A coloured ring frames the concave front of a scanner. This part is its lower piece; a separate arch closes the top.

Seen from the front, radii and heights in mm:
- The arch covers the top from 20° above the horizontal on each side. Leave a seam of about 1.2.
- The shell's face is flat out to a radius of 400, then rounds away with a radius of 100.
- The dish's flange lies on that face: outer radius 302, 4 thick. Surround it.
- Hide two M6 screw heads, 3.3 high, at (±200, −305). They are reached for service, so the ring must come off undamaged.
- Stand at most 35 proud of the face.
- No load beyond a patient's touch; flame-retardant; blue.
- Quantity: 40 a year.

The two pieces must meet in one smooth ring, so I form a whole ring and part it on the router. Pressure-formed ABS V0, 3 mm thick and painted, suits this size and number.

The section is a hollow cap with two facets that meet in a crest at 380 mm radius, about 29 mm above the shell's face. At the screws' radius of 365 mm there is more than 20 mm of room under it. The inner wall starts about 1 mm outside the dish's flange, and the outer wall ends at 425 mm. Both lean about 7° for draft, and the edges between are rounded.

Peelable tape under the inner rim holds it, so the screws can be reached. That rim is only 3 mm wide. The outer rim hangs about 3 mm clear, where the shell rounds away, so the tape's grip has to be tested.

CAD program (CadQuery, mm):

```python
"""Blue ring, seen from the front: x across, y up, z toward the viewer on the ring's axis. The shell's face lies at z = -25."""

import math
import cadquery as cq

COVER_T = 3
DRUM_Y = 25
SLAB_Y = 50
RING_R, RING_CREST, RING_BORE, RING_SEAM, RING_GAP = 425, (380, -4), 305, 20, 1.2


def polar(r, angle):
    return r * math.cos(math.radians(angle)), r * math.sin(math.radians(angle))


def outline(*points):
    """A sketch through the points; a third number rounds that corner."""
    corners = [p[:2] for p in points]
    sketch = cq.Sketch().polygon(corners + corners[:1])
    for p in points:
        if len(p) > 2:
            corner = cq.selectors.NearestToPointSelector((p[0], p[1], 0))
            sketch = sketch.reset().vertices(corner).fillet(p[2])
    return sketch.reset()


def ring_section(wall):
    """Two facets between an outer and an inner lip."""
    (crest, high), back = RING_CREST, -DRUM_Y - 8
    section = outline(
        (RING_BORE - 3, back),
        (RING_BORE, -7, 4),
        (crest, -high, 12),
        (RING_R - 1, -DRUM_Y + 7, 6),
        (RING_R + 1, back),
    )
    return section.wires().offset(-wall, mode="s").reset()


def ring_arc(seam):
    """The ring is parted on both sides, a little above its middle."""
    back = cq.Workplane("XY", origin=(0, 0, -DRUM_Y)).circle(2 * RING_R).extrude(-SLAB_Y)
    wedge = (
        cq.Workplane("XY", origin=(0, seam, -SLAB_Y))
        .polyline([(0, 0), polar(4 * RING_R, RING_SEAM), polar(4 * RING_R, 180 - RING_SEAM)])
        .close()
        .extrude(SLAB_Y + DRUM_Y)
    )
    return (
        cq.Workplane("XZ")
        .placeSketch(ring_section(COVER_T))
        .revolve(360, (0, 0, 0), (0, 1, 0))
        .cut(back)
        .cut(wedge)
    )


result = ring_arc(-RING_GAP / 2)
```
